A robot's wrist pitches about one axis and carries a second servo that rolls the gripper. This part connects the two. Measure from the pitch axis, with z toward the gripper and x square to both.

- Pitch joint: two horns with outer faces 39 mm apart, each with four M2.5 threads on a 14 mm circle. One drives; the other idles, and can slide 0.4 mm inward until its screws draw it out.
- The pitch servo between them sweeps a radius of 15.6 mm at its nose.
- Roll servo: output on the z axis, case from x = −10.5 to 33.5 and 23 mm wide. A raised panel, 38 × 16.6 × 1.5 mm, surrounds the output and is notched to a radius of 3.45 mm round each corner screw. M2 threads lie at x = −8.3 and 31.5, 9.2 mm to each side. A pin at its back ends 32 mm behind the face that the screws pull against.
- A lead clip with 3.2 mm holes, 14.4 mm apart, sits at z = 18.3.
- Torque about 0.9 N m with 0.5 kg in the gripper, 1.67 N m at stall; 2,000 a year.

The roll servo's back pin sets the length. With the front wall's inner face at z = 50.5, the pin ends at 18.5 and clears the pitch servo's nose by about 3 mm.

I make a U of 1.5 mm 5052, laser cut. Its cheeks are longer than the gap between them, so it is formed round a block that fills the gap.

The roll servo sits behind the front wall, with its raised panel in a window 0.25 mm larger all round. Panel and sheet are both 1.5 mm thick, so the front ends flush.

The servo's body lies off-centre. The cheeks are 25 mm wide at the pitch axis and widen on that side to 37.5 mm at the wall. From there a flat tab runs on to x = 34.7 and holds the two far screws.

CAD program (build123d, mm):

```python
"""Wrist bracket."""

import math
from build123d import *

SHEET, BEND_R = 1.5, 1.5
M2_HOLE = 2.4
M25_HOLE = 2.9
SERVO_SCREW_X, SERVO_SCREW_Y = (-8.3, 31.5), 9.2
PANEL_X, PANEL_W, EAR_R = (-7.5, 30.5), 16.6, 3.2
HORN_FACE = 19.5
HORN_PCD, HORN_EYE, HORN_SPARE = 14, 7.5, 2
FORK_W = 25
CLIP_X = 7.2
CLIP_HOLE = 3.2
WRIST_CLIP_Z = 18.3
WRIST_FRONT, WRIST_KNEE, WRIST_DROP, WRIST_TAB, WRIST_TAB_W = 52, 22.5, 25, 34.7, 26.5
WRIST_HOLES = [(9.6, 11, 3), (CLIP_X, WRIST_CLIP_Z, CLIP_HOLE)]
WRIST_FRONT_HOLES = [(-9.6, 45, 3), (18.7, 45, 3)]


def both_sides(points):
    return [(x, side * y) for x, y in points for side in (1, -1)]


def on_circle(d, first=0, count=4):
    return [(d / 2 * math.cos(a), d / 2 * math.sin(a)) for a in (math.radians(first + 360 * k / count) for k in range(count))]


SERVO_SCREWS = both_sides([(x, SERVO_SCREW_Y) for x in SERVO_SCREW_X])


def span(x, width, radius=0):
    """A rectangle from x[0] to x[1], even about the x axis."""
    with BuildSketch() as sketch:
        with Locations((sum(x) / 2, 0)):
            Rectangle(x[1] - x[0], width)
        if radius:
            fillet(sketch.vertices(), radius)
    return sketch.sketch


def servo_panel(play=0.0):
    """The raised face of a standard servo, notched for its four corner screws."""
    with BuildSketch() as sketch:
        add(span((PANEL_X[0] - play, PANEL_X[1] + play), PANEL_W + 2 * play))
        with Locations(*SERVO_SCREWS):
            Circle(EAR_R + 0.25 - play, mode=Mode.SUBTRACT)
    return sketch.sketch


def servo_window():
    with BuildSketch() as sketch:
        add(servo_panel(0.25))
        with Locations(*SERVO_SCREWS):
            Circle(M2_HOLE / 2)
    return sketch.sketch


def horn_holes():
    """Four screws on the 14 circle of a 25T disc horn, four spare holes, and room for the centre screw."""
    with BuildSketch() as sketch:
        Circle(HORN_EYE / 2)
        with Locations(*on_circle(HORN_PCD)):
            Circle(M25_HOLE / 2)
        with Locations(*on_circle(HORN_PCD, 45)):
            Circle(HORN_SPARE / 2)
    return sketch.sketch


def holes(rows):
    with BuildSketch() as sketch:
        for x, y, d in rows:
            with Locations((x, y)):
                Circle(d / 2)
    return sketch.sketch


def mirrored_holes(rows):
    return [(side * x, y, d) for x, y, d in rows for side in (1, -1)]


def bent_strip(path):
    """The section of a bent sheet along its middle line."""
    with BuildSketch() as sketch:
        with BuildLine():
            FilletPolyline(*path, radius=BEND_R + SHEET / 2)
        trace(line_width=SHEET)
    return sketch.sketch


def channel(inside, base, tip):
    """The middle line (y, z) of a U: half its inner width, its outer base and the ends of its legs."""
    y, z = inside + SHEET / 2, base + math.copysign(SHEET / 2, tip - base)
    return [(-y, tip), (-y, z), (y, z), (y, tip)]


THROUGH = 60
WRIST_PATH = channel(HORN_FACE, WRIST_FRONT, -FORK_W / 2)

half, bend = FORK_W / 2, WRIST_FRONT - SHEET - BEND_R
with BuildPart() as part:
    extrude(Plane.YZ * bent_strip(WRIST_PATH), THROUGH, both=True)
    with BuildSketch(Plane.XZ):
        Polygon((-half, 0), (half, 0), (half, WRIST_KNEE), (WRIST_DROP, bend), (WRIST_DROP, THROUGH), (-half, THROUGH), align=None)
        Circle(half)
        add(horn_holes(), mode=Mode.SUBTRACT)
        add(holes(mirrored_holes(WRIST_HOLES) + WRIST_FRONT_HOLES), mode=Mode.SUBTRACT)
    extrude(amount=THROUGH, both=True, mode=Mode.INTERSECT)
    front = Plane.XY.offset(WRIST_FRONT)
    extrude(front * span((0, WRIST_TAB), WRIST_TAB_W, 1), -SHEET)
    extrude(front * servo_window(), -SHEET, mode=Mode.SUBTRACT)

result = part.part
```
